Each of the four stations on our turntable gets a letter that the operator reads from about a metre away. This is the white plate for it; the letter is applied afterwards. It goes on an upright panel of 3 mm sheet, with two M3 threads side by side, 42 mm apart. The panel ends 31 mm above their line, and a stop hides everything more than 33 mm below it. The screws are M3 x 6 with button heads, and so far go in with medium liquid threadlocker. Indoor use, wiped clean now and then. We need forty a year.

White acrylic gives contrast without paint and wipes clean. Liquid threadlocker can crack it, though, most of all at laser-cut holes, so these screws must be bought with a dry nylon patch on the thread and go in without the liquid. It is laser-cut from 2 mm sheet, which leaves the M3 x 6 screws 4 mm: enough for the panel's full 3 mm of thread.

The plate is 53 mm square, centred on the screws. It reaches 26.5 mm up and down, inside the visible strip, and leaves 36 mm between the screw heads for the letter. The holes are 3.4 mm, so the screws don't wedge in the brittle sheet, and 3.8 mm of material remains outside each. Corners are rounded by 1 mm.

The part in OpenSCAD (millimetres):

```openscad
// Letter plate.

$fn = 96;

LABEL_W = 53;
LABEL_T = 2;
LABEL_SCREWS = [-21, 21];
LABEL_R = 1;
CLEAR_3 = 3.4;

eps = 0.01;

module rounded_square(w, r) {
    offset(r = r)
        square(w - 2 * r, center = true);
}

difference() {
    linear_extrude(height = LABEL_T)
        rounded_square(LABEL_W, LABEL_R);

    for (x = LABEL_SCREWS)
        translate([x, 0, -eps])
            cylinder(d = CLEAR_3, h = LABEL_T + 2 * eps);
}
```
